A vacuum vessel's steel end plate has to be joined tightly to an alumina tube, although on cooling from 800 °C the plate shrinks about 0.4 mm more in radius than the tube. Taking the plate's flat rim as datum, the rim reaches 111 mm diameter, a 101.8 mm shoulder rises 1.6 mm inside it in a concave curve of 1.6 mm radius, and the tube's end, 98 mm inside and 110 mm outside, lies 9.5 mm above with 0.1 mm of filler on it. The connecting piece carries 830 N of axial air load and 0.1 MPa from outside; 10,000 a year are needed, at low cost.

The piece must seal and also give way, so that shrinkage doesn't crack the ceramic. A nickel-cobalt-iron alloy would match the ceramic but costs more. Soft oxygen-free copper yields instead, and can be stamped and plunged from sheet.

The wall is 0.8 mm thick and 103.5 mm outside. The air load gives only 830 / (π × 102.7 × 0.8) = 3.2 MPa. The cup is 9.4 mm high, and above its bend 7.8 mm of straight wall, less the filler's climb at the edge, can lean as the plate shrinks.

At the foot the wall turns outward into a 109 mm flange, which gives a broad braze on the rim. The bend's outside radius is 1.6 mm, so it nests in the plate's cove, and the 101.9 mm bore centres on the shoulder. The top edge is lapped flat and lands well inside both edges of the ceramic.

CAD program (CadQuery, mm):

```python
"""Seal cup."""

import cadquery as cq

CUP_D, CUP_FLANGE_D, CUP_H = 103.5, 109, 9.4
CUP_T, CUP_BEND = 0.8, 1.2  # soft copper grows with the plate in the furnace, and yields as it cools


def cup_line():
    """The flange lies on the end plate, and the edge stands on the middle of the ceramic's wall."""
    waist = (CUP_D - CUP_T) / 2
    return [(waist, CUP_H), (waist, CUP_T / 2), (CUP_FLANGE_D / 2, CUP_T / 2)]


middle_line = cup_line()
thickness = CUP_T
bend = CUP_BEND

(waist, top), (_, level), (rim, _) = middle_line
half = thickness / 2

result = (
    cq.Workplane("XZ")
    .moveTo(waist - half, top)
    .lineTo(waist - half, level + bend)
    .tangentArcPoint((bend + half, -(bend + half)), relative=True)
    .lineTo(rim, level - half)
    .lineTo(rim, level + half)
    .lineTo(waist + bend, level + half)
    .tangentArcPoint((-(bend - half), bend - half), relative=True)
    .lineTo(waist + half, top)
    .close()
    .revolve(360, (0, 0, 0), (0, 1, 0))
)
```
